A reel counts its cable with a measuring wheel, and a sprung roller has to press the 8 mm cable onto that wheel with 15 N. Design the lever that carries the roller.

From the lever's pivot, forwards and up:
- Pivot: a fixed 6 mm pin between two plates 40 mm apart.
- Roller: 24 mm across, 20 wide, on a 6 mm pin, 41 ahead and level with the pivot. The cable's top runs 12 below.
- Spring: 10 mm outside, 20.5 long when fitted, pushing forwards. Its rear seat is 15.5 behind the pivot and 31 up, in a block whose face is 12.5 behind.
- The roller must drop 8 mm to the bare wheel and rise for thick spots, to a stop before the spring is crushed.
- Wet, gritty cable. Annual need: 200.

The spring pushes forwards and the roller must press down, so the lever is a bell crank. With arms of 31 and 41 mm, 15 N at the cable takes 15 x 41 / 31 = 20 N from the spring.

It is milled from solid 6061, with both pin holes made in one set-up so that the roller stays parallel to the wheel. At 39 mm wide it nearly fills the space between the plates, which keeps it from tilting. The pivot hole is 6.1 mm and turns on its pin; the roller's hole is 5.98 mm and grips.

A 20.6 mm slot takes the roller between two 9 mm cheeks. The underside is 7 mm below the pivot and so stays 5 mm off the cable. The upright has a 3 mm deep seat for the spring. Below that seat a shoulder stands out towards the block and meets it first when the roller rises.

CAD program (CadQuery, mm):

```python
"""Pressure arm. A bell crank about its pivot, which is the origin; x runs across, y to the rear and z up.
The spring behind its upright presses the roller on the cable (the tether), and its shoulder stops on the block."""

import math
import cadquery as cq

LEAD_IN = 0.4
DOWEL_SEATS = {3: 2.98, 4: 3.98, 6: 5.98, 12: 11.97}
TETHER_D = 8
DRUM_AT = (74, 215)
CHAIN_PITCH = 8
SMALL_Z = 15
LARGE_Z = 60
CHAIN_SLACK = 0.3
WIND_CHAIN = (106, 154, -168)
CARRIAGE = (25, -19, 36)
PINCH = (34, 39)
METER_AT = (-245, 276)
METER = (50, 20)
ROLLER_PIN = 6
PRESSURE_ROLLER = (24, 20)
PRESSURE_ARM = 41
PRESSURE_SPRING, PRESSURE_SPRING_Z, SPRING_SEAT = (10, 1, 20.5, 34), 31, (10.5, 3)  # outside, wire, fitted and free length: 15 N on the tether


def polar(radius, angle):
    return radius * math.cos(math.radians(angle)), radius * math.sin(math.radians(angle))


def seated(body, point, diameter):
    """A through bore with a lead-in, in the face that looks along x."""
    plane = cq.Workplane("YZ", origin=point)
    return body.copyWorkplane(plane).pushPoints([(0, 0)]).cskHole(diameter, diameter + 2 * LEAD_IN, 90)


def pitch_radius(teeth):
    return CHAIN_PITCH / 2 / math.sin(math.pi / teeth)


def chain_run(links, first, second):
    """The distance between two sprockets under a chain of so many links."""
    span = links * CHAIN_PITCH / 3
    for _ in range(20):
        slope = math.asin((pitch_radius(first) - pitch_radius(second)) / span)
        span = (links - first * (0.5 + slope / math.pi) - second * (0.5 - slope / math.pi)) * CHAIN_PITCH / 2 / math.cos(slope)
    return span


# The second sprocket's shaft runs through the spring's block, and so sets the block's place.
centre = polar(chain_run(WIND_CHAIN[0], SMALL_Z, LARGE_Z) - CHAIN_SLACK, WIND_CHAIN[1])
SCREW_AT = (DRUM_AT[0] + centre[0], DRUM_AT[1] + centre[1])
PRESSURE_AT = (METER_AT[0], METER_AT[1] + (METER[0] + PRESSURE_ROLLER[0]) / 2 + TETHER_D)
PRESSURE_PIVOT = (PRESSURE_AT[0] + PRESSURE_ARM, PRESSURE_AT[1])
SPRING_FOOT = (SCREW_AT[0] - CARRIAGE[0] + SPRING_SEAT[1], PRESSURE_AT[1] + PRESSURE_SPRING_Z)

half, gap, tip = PINCH[1] / 2, PRESSURE_ROLLER[1] / 2 + 0.3, -PRESSURE_ARM - 7
face, shoulder, top = SPRING_FOOT[0] - PRESSURE_SPRING[2] + SPRING_SEAT[1] - PRESSURE_PIVOT[0], PRESSURE_SPRING_Z - 9, PRESSURE_SPRING_Z + 8

# (y, z, corner radius)
profile = [(tip, -7, 6), (9, -7, 8), (9, shoulder, 1), (face, shoulder, 3.3), (face, top, 2), (face - 10, top, 2), (face - 10, 7, 8), (tip, 7, 6)]
part = cq.Workplane("YZ").polyline([p[:2] for p in profile]).close().extrude(half, both=True)
for y, z, radius in profile:
    part = part.edges(cq.selectors.NearestToPointSelector((0, y, z))).fillet(radius)

# The roller's slot
slot_end = PRESSURE_ROLLER[0] / 2 + 3 - PRESSURE_ARM
slot = (
    cq.Workplane("XY")
    .box(2 * gap, slot_end - 2 * tip, 14)
    .edges("|Z")
    .fillet(5)
    .translate((0, (slot_end + 2 * tip) / 2, 0))
)
part = part.cut(slot)

# The pivot, the roller's pin and the spring's seat
part = seated(part, (half, 0, 0), ROLLER_PIN + 0.1)
part = seated(part, (half, -PRESSURE_ARM, 0), DOWEL_SEATS[ROLLER_PIN])
seat = (
    cq.Workplane("XZ", origin=(0, face, PRESSURE_SPRING_Z))
    .circle(SPRING_SEAT[0] / 2)
    .extrude(SPRING_SEAT[1])
)
part = part.cut(seat)

result = part
```
